A fire extinguisher lies along the robot's left wall and needs a housing that site staff can take off sideways. Datum: wall face, body middle (y), cylinder axis (height).

The cylinder is 130 mm across, 80 mm out. Its clamps reach 79 mm above and below the axis and 149 mm out, their catches 135 mm out at 76 mm above, its lever, when pressed, 119 mm above at 88 mm out. A fender lies 157 mm below; the tyre's side is 174 mm out.

Flat 2 mm end plates have inner faces at y ±258. Each takes five M5 screws from outside, at (out, height): (32, ±119), (117, ±86), (150, 0). The front plate has M4 nuts behind it at (94, ±96) and (118, ±72).

Two brackets above carry the part. Their M5 screws come down at 77 mm out, y ±108, and at 66 mm out, 17 mm either side of that. 40 a year, outdoors.

The part wraps a round cylinder and carries little more than itself. Five flat facets, folded from one 2 mm aluminium sheet, do that without a tool.

The section is half an octagon, 260 mm high and 161 mm out from the wall. That leaves 14 mm beside the cylinder, 10 mm beside its clamps, 9 mm over the lever and, at the tightest, 3.7 mm between the clamps' catches and the upper slope, and it stays inside the tyre's line and above the fender. The side toward the wall is open, so the shell lifts straight off sideways.

At both ends each facet has a lip turned inward, 19 or 22 mm wide, which stiffens the edge and takes the end plates' screws. Clinch nuts sit in the ten lip holes and in six holes in the top for the brackets, because nobody can hold a nut inside a closed pod. Four round notches in the front lips clear the nuts behind the front plate. They are 14 mm across, which leaves 3 mm round the M4 nuts. Two of them lie close to a clinch nut, and an M5 clinch nut needs about 7.1 mm from the middle of its hole to an edge: it has 7.2 mm, where notches of 16 mm would leave 6.2 mm.

The lips stop short of the folds, so a slot of 4 by 26 mm stays open at both ends of each fold. The lower slots drain the pod, but the upper four let rain in. These four are filled with polyurethane sealant, laid against greased end plates so that the plates still come off and the sealant stays on the shell.

The part in FreeCAD (millimetres):

```python
"""Pod shell. Comes off sideways with its brackets and its rear cover, and lays the extinguisher bare.

x runs outward from the robot's middle, with the wall face at 245. y is 0 at the body's middle, and the front is at -y.
z runs up from the floor, with the cylinder's axis at 751."""

import math
import FreeCAD as App
import Part
from FreeCAD import Vector

SKIN = 2  # aluminium panels; every bend has an inside radius of one thickness
LIP = 22  # flanges that take the panel screws
EDGE = 11  # from a panel's edge to its screws
CLINCH_HOLE = {3: 4.2, 4: 5.4, 5: 6.4, 6: 8.7}
FRONT_Y = 260
LEFT_X = 245
POST_Y = 108
POD_X, POD_Z, POD_HALF_W, POD_HALF_H, POD_CHAMFER, POD_LIP = 264, 751, 142, 130, 72, 19
RIB_PITCH = 34
COVER_LUGS = ((75, 96), (99, 72))
SIDES = (1, -1)


def whole(half):
    """A symmetric outline from its right half."""
    return [*half, *((-x, y) for x, y in reversed(half))]


def inset(points, by):
    """A polygon with its edges moved inward; by is one size, or one for each edge."""
    corners = [Vector(x, y, 0) for x, y in points]
    by = by if isinstance(by, (list, tuple)) else [by] * len(corners)
    turn = math.copysign(1, sum(a.cross(b).z for a, b in zip(corners, corners[1:] + corners[:1])))
    inward = [Vector(0, 0, turn).cross(b - a).normalize() for a, b in zip(corners, corners[1:] + corners[:1])]
    moved = []
    for k, corner in enumerate(corners):
        m, n = inward[k - 1], inward[k]
        skew = m.cross(n).z
        moved.append((corner.x + (by[k - 1] * n.y - by[k] * m.y) / skew, corner.y + (by[k] * m.x - by[k - 1] * n.x) / skew))
    return moved


def lengthwise_edges(shape, corners):
    """The edges that run the pod's length through (x, z) corners."""
    return [e for e in shape.Edges if any((e.CenterOfMass - Vector(x, 0, z)).Length < 0.01 for x, z in corners)]


def lip(a, b, end, width=LIP, back=(0, 0)):
    """A flange on the edge a to b, cut back from the edge's ends."""
    a, b = Vector(a[0], 0, a[1]), Vector(b[0], 0, b[1])
    way = (b - a).normalize()
    inward = way.cross(Vector(0, 1, 0))
    start = a + way * back[0]
    length = (b - a).Length - back[0] - back[1]

    def at(across, depth):
        return start + inward * across + Vector(0, end * (WALL_Y - depth), 0)

    inner, outer = SKIN, 2 * SKIN
    outer_mid = outer - outer * math.sqrt(0.5)
    inner_mid = outer - inner * math.sqrt(0.5)
    wire = Part.Wire([
        Part.Arc(at(0, outer), at(outer_mid, outer_mid), at(outer, 0)).toShape(),
        Part.LineSegment(at(outer, 0), at(width, 0)).toShape(),
        Part.LineSegment(at(width, 0), at(width, SKIN)).toShape(),
        Part.LineSegment(at(width, SKIN), at(outer, SKIN)).toShape(),
        Part.Arc(at(outer, SKIN), at(inner_mid, inner_mid), at(SKIN, outer)).toShape(),
        Part.LineSegment(at(SKIN, outer), at(0, outer)).toShape(),
    ])
    return Part.Face(wire).extrude(way * length)


POD_TOP = POD_Z + POD_HALF_H
POD_HALF = [(POD_HALF_W - POD_CHAMFER, -POD_HALF_H), (POD_HALF_W, POD_CHAMFER - POD_HALF_H), (POD_HALF_W, POD_HALF_H - POD_CHAMFER),
    (POD_HALF_W - POD_CHAMFER, POD_HALF_H)]
POD_SECTION = [(POD_X + u, POD_Z + v) for u, v in POD_HALF]
POD_SCREW_RING = inset(whole(POD_HALF), EDGE)[:4]
POD_SCREWS = [(13, EDGE - POD_HALF_H), *(((a[0] + b[0]) / 2, (a[1] + b[1]) / 2) for a, b in zip(POD_SCREW_RING, POD_SCREW_RING[1:])), (13, POD_HALF_H - EDGE)]
BRACKET_FOOT_SEATS = ((77, 0), (66, -RIB_PITCH / 2), (66, RIB_PITCH / 2))
WALL_Y = FRONT_Y - SKIN

section = [(LEFT_X, POD_Z - POD_HALF_H), *POD_SECTION, (LEFT_X, POD_TOP)]
inside = inset(section, [SKIN] * 5 + [0])
half_length = WALL_Y - 2 * SKIN  # up to the bends of the end lips
points = [Vector(x, -half_length, z) for x, z in section + inside[::-1]]
shell = Part.Face(Part.makePolygon(points + points[:1])).extrude(Vector(0, 2 * half_length, 0))
shell = shell.makeFillet(2 * SKIN, lengthwise_edges(shell, section[1:-1]))
shell = shell.makeFillet(SKIN, lengthwise_edges(shell, inside[1:-1]))

widths, backs = (LIP, POD_LIP, LIP, POD_LIP, LIP), ((0, 13), (13, 13), (13, 13), (13, 13), (13, 0))  # sealant fills the slots that this leaves at the ends of the upper two folds
lips = [lip(a, b, end, width, back) for a, b, width, back in zip(section, section[1:], widths, backs) for end in SIDES]
shell = shell.multiFuse(lips).removeSplitter()

holes = []
for end in SIDES:
    for u, v in POD_SCREWS:
        holes.append(Part.makeCylinder(CLINCH_HOLE[5] / 2, SKIN, Vector(POD_X + u, -end * WALL_Y, POD_Z + v), Vector(0, end, 0)))
for u, v in COVER_LUGS:
    for s in SIDES:
        # clear of the pod front's nuts, and 7.2 from the middle of the nearest clinch nuts
        holes.append(Part.makeCylinder(14 / 2, SKIN, Vector(POD_X + u, -WALL_Y, POD_Z + s * v), Vector(0, 1, 0)))
for s in SIDES:
    for x, y in BRACKET_FOOT_SEATS:
        holes.append(Part.makeCylinder(CLINCH_HOLE[5] / 2, SKIN, Vector(LEFT_X + x, s * POST_Y + y, POD_TOP), Vector(0, 0, -1)))

result = shell.cut(holes).removeSplitter()
Part.show(result)
```
